This sheet is stacked 22 mm high to make the stator core of a three-phase outrunner motor for a drone, and coils are wound on it. The stack slides onto a round seat 81.9 mm across with a flat 39.95 mm from the axis, while 42 magnets, with their inner faces on a 112 mm circle, run round it at up to 3,000 rpm. It must give 11 N m continuously and 22 N m at the peak, cooled by air that may carry spray, and stacks for 1,600 motors are needed each year.

With 42 poles at 3,000 rpm the iron is magnetised at 21 x 50 = 1,050 Hz, so thin sheet matters. M270-35A at 0.35 mm takes 63 sheets a stack. Sheet of 0.2 mm would cut eddy loss to a third but needs 110, and every one costs a press stroke. A compound die cuts bore, slots and outline together, which keeps them concentric.

The outside diameter is 111 mm, for a 0.5 mm air gap. Thirty-six teeth suit 42 poles: the winding factor is 0.93, and the radial pulls balance.

Each tooth is 3.6 mm wide. Its flux splits two ways in the yoke, so 3 mm of yoke is enough. Shoes 7.4 mm wide gather flux and leave openings of about 2 mm for the wire. The 82 mm bore has a flat 40 mm from the axis, which keys the stack against the torque.

The model, in CadQuery:

```python
"""Lamination."""

import cadquery as cq

STATOR_D = 111
STATOR_BORE = 82
STATOR_FLAT = 40
SHEET_T = 0.35
SLOTS, YOKE_R, TOOTH_W, SHOE_R, SHOE_W = 36, 44, 3.6, 54, 7.4
FLAT_ANGLE = 45  # the flat that keys the stack lies midway between two teeth

TOOTH_L = SHOE_R - YOKE_R + 2

yoke = cq.Workplane("XY").circle(YOKE_R).extrude(SHEET_T)
teeth = (
    cq.Workplane("XY")
    .polarArray(YOKE_R - 1 + TOOTH_L / 2, 0, 360, SLOTS)
    .rect(TOOTH_L, TOOTH_W)
    .extrude(SHEET_T)
)
shoes = (
    cq.Workplane("XY")
    .polarArray(SHOE_R + 1.5, 0, 360, SLOTS)
    .rect(3, SHOE_W)
    .extrude(SHEET_T)
)
disc = cq.Workplane("XY").circle(STATOR_D / 2).extrude(SHEET_T)

flat = (
    cq.Workplane("XY")
    .box(4, 30, SHEET_T, centered=(False, True, False))
    .translate((STATOR_FLAT, 0, 0))
    .rotate((0, 0, 0), (0, 0, 1), FLAT_ANGLE)
)
bore = cq.Workplane("XY").circle(STATOR_BORE / 2).extrude(SHEET_T).cut(flat)

result = yoke.union(teeth).union(shoes).intersect(disc).cut(bore)
```
